Two of these cut the grass on a rotary mower, so we need 600 a year, plus spares.

Each blade swings freely on a bush 16 mm in diameter and 4.5 mm long, trapped between a 28 mm flange below and a flat holder above. The pivot is 130 mm from the cutter's axis. With the blade straight out, its furthest points must sweep a circle of 460 mm. The cutter turns at 3000 rpm, one way only.

After hitting a stone the blade must be free to swing right round, clear of a washer of 14 mm radius on the cutter's axis. The guard's inside radius is 240 mm. Expect stones, sand and wet grass. Owners should get a second life out of a worn blade.

The blade must cut, and must bend before it breaks. 42CrMo4 hardened to 45 HRC does both. It is laser cut from 4 mm plate, which leaves 0.5 mm of play on the bush, and the edges are ground after hardening.

Its tip corners set the sweep: at 52 mm wide, the end lies 98.5 mm from the pivot. Swung inward, the corners come to 28 mm from the cutter's axis, clear of the washer.

The root is narrower, 36 mm, with a round end and a 16.5 mm hole. A blade of 0.14 kg pulls 2.5 kN at full speed, and the 19.5 × 4 mm of steel beside the hole carries it at 32 MPa.

Both long edges are ground for 68 mm at 30 degrees, with a 0.3 mm land against chipping. A worn blade is turned over to bring up the fresh edge, which then runs nearly 4 mm higher.

CAD program (CadQuery, mm):

```python
"""Blade."""

import math
import cadquery as cq


def tan(degrees):
    return math.tan(math.radians(degrees))


SIDES = (-1, 1)
CUT_D = 460
BLADE_T, BLADE_ROOT, BLADE_W, BLADE_EDGE, BLADE_BEVEL, BLADE_HOLE = 4, 36, 52, 68, 30, 16.5  # root and tip widths, edge length and angle
BLADE_LAND = 0.3  # the edges are left this blunt, against stones
PIVOT_X = 130
BLADE_L = math.sqrt((CUT_D / 2) ** 2 - (BLADE_W / 2) ** 2) - PIVOT_X  # its corners sweep the cut


def blade_blank():
    heel, step = BLADE_L - BLADE_EDGE, (BLADE_W - BLADE_ROOT) / 2
    half = [(0, BLADE_ROOT / 2), (heel - step, BLADE_ROOT / 2), (heel, BLADE_W / 2), (BLADE_L, BLADE_W / 2)]
    return (
        cq.Workplane("XY")
        .polyline(half[::-1] + [(x, -y) for x, y in half])
        .close()
        .extrude(BLADE_T)
        .edges("|Z")
        .filter(lambda e: abs(e.Center().x - (heel - step)) < 0.01)
        .fillet(3)
        .union(cq.Workplane("XY").circle(BLADE_ROOT / 2).extrude(BLADE_T))
        .cut(cq.Workplane("XY").circle(BLADE_HOLE / 2).extrude(BLADE_T))
    )


blade = blade_blank()
for b in SIDES:  # both edges are ground, so that a worn blade can be turned over
    blade = blade.cut(
        cq.Workplane("YZ")
        .polyline([
            (b * BLADE_W / 2, BLADE_LAND),
            (b * BLADE_W / 2, BLADE_T),
            (b * (BLADE_W / 2 - (BLADE_T - BLADE_LAND) / tan(BLADE_BEVEL)), BLADE_T),
        ])
        .close()
        .extrude(BLADE_L)
    )

result = blade
```
